A pallet truck is steered by four rollers, one under each corner, which run along the inner edges of its tracks. Each roller hangs from a block on the truck's side plate. Take the roller's nominal axis as origin, u toward the truck's end, z = 0 at the block's underside.

- The side plate's inner face is 27.5 mm to one side of the axis; on the opposite corner it is on the other side. The plate ends at u = -4.
- The roller spans z = -26 to -4. It turns on an eccentric sleeve of 2 mm throw, which is clamped against the block by an M10 x 40 bolt from below. The sleeve is 26 mm long.
- Turning the sleeve must move the roller equally far toward and away from the track.
- An end panel passes overhead at z = 17.
- Side force: 1.7 kN, a tenth of the loaded truck's weight.
- 1,400 blocks a year.

The bolt leaves 14 mm for its thread, and the panel allows 17 mm of height. A 15 mm plate of S355 uses both well.

The block is welded to the side plate along 40 mm. The side force acts 15 mm below it, 22.5 mm from the middle of its thickness, so the joint bends with 38 N m. On a modulus of 40 x 15²/6 = 1,500 mm³ that is 25 MPa. The force also acts 24 mm beyond the middle of the joint's length: 41 N m on 15 x 40²/6 = 4,000 mm³ add 10 MPa, and the direct pull on 600 mm² adds 3 MPa. Together that is 38 MPa, far below the 355 MPa at which S355 yields.

The M10 hole sits at u = -2, not on the roller's axis. In the middle setting the eccentric then points along the track, and turning it either way shifts the roller sideways by up to 2 mm.

The outline is 55 mm wide and the same on both sides of the hole, so one block fits all four corners. Its outer corners have an 18 mm radius. It is laser-cut, and tapped after it is welded to the side plate, when that heat can no longer spoil the thread, but before the end panel goes on: the panel leaves only 2 mm above the hole, too little for the lead of a through tap.

The model, in build123d:

```python
"""Corner block."""

from functools import cache
from build123d import *

TRACK_IN = 423
SAT_L = 1084
SAT_SIDE_Y = 400
CORNER_D = 96
CORNER_T = 15
CORNER_PLAY, CORNER_THROW = 2.5, 2  # each roller is set to this gap by its eccentric sleeve, and then passes a lane that is 3 mm under gauge
CORNER_AT = (SAT_L / 2 - CORNER_D / 2, TRACK_IN - CORNER_D / 2 - CORNER_PLAY)
CUT = Mode.SUBTRACT


def holes(d, places, depth=50):
    """Holes that reach depth to either side of their places."""
    with Locations(*places):
        Cylinder(d / 2, 2 * depth, mode=CUT)


def outline(points, plane=Plane.XY):
    """A face from corners (u, v) or (u, v, radius)."""
    face = Face(Wire.make_polygon([p[:2] for p in points]))
    for u, v, radius in (p for p in points if len(p) == 3):
        face = face.fillet_2d(radius, [face.vertices().sort_by_distance((u, v, 0))[0]])
    return plane * (face if face.normal_at().Z > 0 else -face)


@cache
def make_corner_block():
    inner = SAT_SIDE_Y - CORNER_AT[1]
    with BuildPart() as plate:
        extrude(outline([(-44, -inner), (20, -inner, 18), (20, inner, 18), (-44, inner)]), CORNER_T)
        holes(10, [(-CORNER_THROW, 0)])
    return plate.part


result = make_corner_block()
```
